Under a robot track's carriage, two pinions run on a rack and need a guard against fingers and chips. Datum: the drive pinion's axis at the carriage's underside; x away from the rack, y along the track, depths downward.

- Drive pinion: 101.5 mm over its tips. The reducer's 120 mm nose stands 5 mm out of the carriage and shifts ±3 mm in x.
- Felt pinion: 63.3 mm over its tips, at x −19, y 175, on a 24 mm axle collar.
- Rack: tips at x −45, top 31 deep. The rail pad below it ends at x −45, 60 deep. The deck is 85 deep.
- M6 threads in the carriage: x 55 and −30, y 115.
- A 6 mm oil line in a grommet for a 12 mm hole comes from the +x side to the felt pinion, 16 deep.

The guard must come off with the reducer in place. A limit switch from x 100 and a shock absorber's block from x 208 hang beside it, and may be unscrewed first. 40 a year.

I hang a shallow box under the carriage: a top that lies against the underside, two ends across the track and one long side away from the rack. Rack and rail pad close most of the fourth side, but not the 31 mm above the rack, where fingers would reach the drive pinion's mesh. A wall on the guard itself would catch on the reducer's shaft as the guard slides off, so I've asked the carriage's designer for an angle of 2 mm sheet there, 27 mm deep, close behind the guard's edge at x −73, from y −90 to 140; from y 145 on a runner block closes the gap. The angle's foot is 20 mm wide, points away from the pinion and is held from below by two M6 × 12 button-head screws, at y −50 and 50. The bottom stays open, but at 79 mm deep the guard ends 6 mm above the deck.

It is 310 mm long, which leaves 11 mm beyond the felt pinion's teeth. At the rack the ends are cut back to 27 mm deep, so they pass 4 mm above it; their full depth begins 4 mm clear of its tips.

The openings for reducer and felt axle are slots, 136 and 30 mm wide, that run out through the rack-side edge. With switch and absorber off and its two screws out, the guard slides away from the rack and the drive stays put. But on the track a key can reach these screws only from below: the guard's are inside the box, 6 mm above the deck at its rim, and the absorber's look down from a block that ends 5 mm above the deck. So I've asked the deck's designer for openings under the screws of guard, switch and absorber at one service place, midway between two of the deck's ribs, so that they come out from below: a 16 mm hole for each M6, and for each pair of the absorber's M16, 30 mm apart along the track, a slot of 30 × 60 mm. With them comes a 2 mm sheet under the deck, held by M6 × 8 screws. It must close these openings while the track runs, or fingers would reach the drive pinion, which passes 26 mm above the deck. The larger slot leaves 8 mm round the nose, more than its 3 mm shift.

There is no load to carry, so 2 mm S235 will do, laser-cut and folded: ends first, then the side. Gaps at the corners keep the bends apart. The blank's edges are brushed before folding, and the guard is painted. The model below holds only the guard: the angle belongs to the carriage, and the openings and their sheet to the deck. The track mustn't run without the angle and the sheet.

CAD program (FreeCAD, mm):

```python
"""Pinion guard. It hangs under the carriage, upside down; its side wall stands at x = 0.

The origin is the brief's x 90, y 65 at the carriage's underside; z counts downward, and y runs against the brief's.
The places named _AT are in the track's floor plan, where the drive pinion stands at (-255, 225).
"""

import math
import FreeCAD as App
import Part
from FreeCAD import Vector

CLEAR = {3: 3.4, 4: 4.5, 5: 5.5, 6: 6.6, 8: 9, 10: 11, 12: 13.5, 16: 17.5, 24: 26}
MODULE = 3
RACK_PITCH = 10
PINION_Z = 30
FELT_Z = 18
RACK_W = 29
RACK_BACK = -329
RACK_LINE = RACK_BACK + RACK_W - MODULE
PINION_R, FELT_R = (z * RACK_PITCH / 2 / math.pi for z in (PINION_Z, FELT_Z))
DRIVE_AT = (RACK_LINE + PINION_R, 225)
DRIVE_BORE = 120
FELT_AT = (RACK_LINE + FELT_R, 400)
SHIELD_AT, SHIELD_L, SHIELD_W, SHIELD_H, SHIELD_T, SHIELD_RELIEF = (-165, 290), 310, 163, 79, 2, 6  # guards both pinions
SHIELD_NOTCH, SHIELD_HOLES, OIL_WAY = (32, 27), [(-35, -50), (-120, -50)], (12, 16)  # over the rack; screws; the oil line's hole and its depth
X, Y, Z = Vector(1, 0, 0), Vector(0, 1, 0), Vector(0, 0, 1)


def holes(points, way, d, depth):
    """Plain holes in a face that looks along way."""
    return [Part.makeCylinder(d / 2, depth, p, way * -1) for p in points]


def folded(points, t, along):
    """A sheet whose outside runs anticlockwise around along through points, bent at a radius of its thickness."""
    inward = [along.cross(b - a).normalize() * t for a, b in zip(points, points[1:])]
    inside = [p + sum(inward[max(k - 1, 0):k + 1], Vector()) for k, p in enumerate(points)]
    sheet = Part.Face(Part.makePolygon(points + inside[::-1] + points[:1])).extrude(along)
    for corners, radius in ((inside[1:-1], t), (points[1:-1], 2 * t)):
        middles = [p + along * 0.5 for p in corners]
        bends = [e for e in sheet.Edges if any(e.CenterOfMass.distanceToPoint(m) < 0.001 for m in middles)]
        sheet = sheet.makeFillet(radius, bends)
    return sheet


def shield_windows():
    """Round the reducer's nose and the felt pinion's axle; both are open toward the rack, so that the guard slides off."""
    windows = []
    for (x, y), d in ((DRIVE_AT, DRIVE_BORE + 16), (FELT_AT, 30)):
        x, y, r = x - SHIELD_AT[0], SHIELD_AT[1] - y, d / 2
        low, high = Vector(x, y - r, 0), Vector(x, y + r, 0)
        nose = Part.Arc(low, Vector(x + r, y, 0), high).toShape()
        sides = Part.makePolygon([high, Vector(-SHIELD_W, y + r, 0), Vector(-SHIELD_W, y - r, 0), low])
        windows.append(Part.Face(Part.Wire([nose] + sides.Edges)).extrude(Z * SHIELD_T))
    return windows


half = SHIELD_L / 2
tray = folded(
    [Vector(-SHIELD_W, y, z) for y, z in ((-half, SHIELD_H), (-half, 0), (half, 0), (half, SHIELD_H))],
    SHIELD_T,
    X * (SHIELD_W - SHIELD_RELIEF),
)
wall = folded(
    [Vector(x, half - SHIELD_RELIEF, z) for x, z in ((-2 * SHIELD_RELIEF, 0), (0, 0), (0, SHIELD_H))],
    SHIELD_T,
    Y * (-2 * (half - SHIELD_RELIEF)),
)
guard = tray.fuse(wall).removeSplitter()

cuts = shield_windows()
cuts.append(Part.makeBox(SHIELD_NOTCH[0], SHIELD_L, SHIELD_H, Vector(-SHIELD_W, -half, SHIELD_NOTCH[1])))
cuts += holes([Vector(*p, SHIELD_T) for p in SHIELD_HOLES], Z, CLEAR[6], SHIELD_T)
cuts += holes([Vector(0, SHIELD_AT[1] - FELT_AT[1], OIL_WAY[1])], X, OIL_WAY[0], SHIELD_T)
for tool in cuts:
    guard = guard.cut(tool)

result = guard.removeSplitter()
Part.show(result)
```
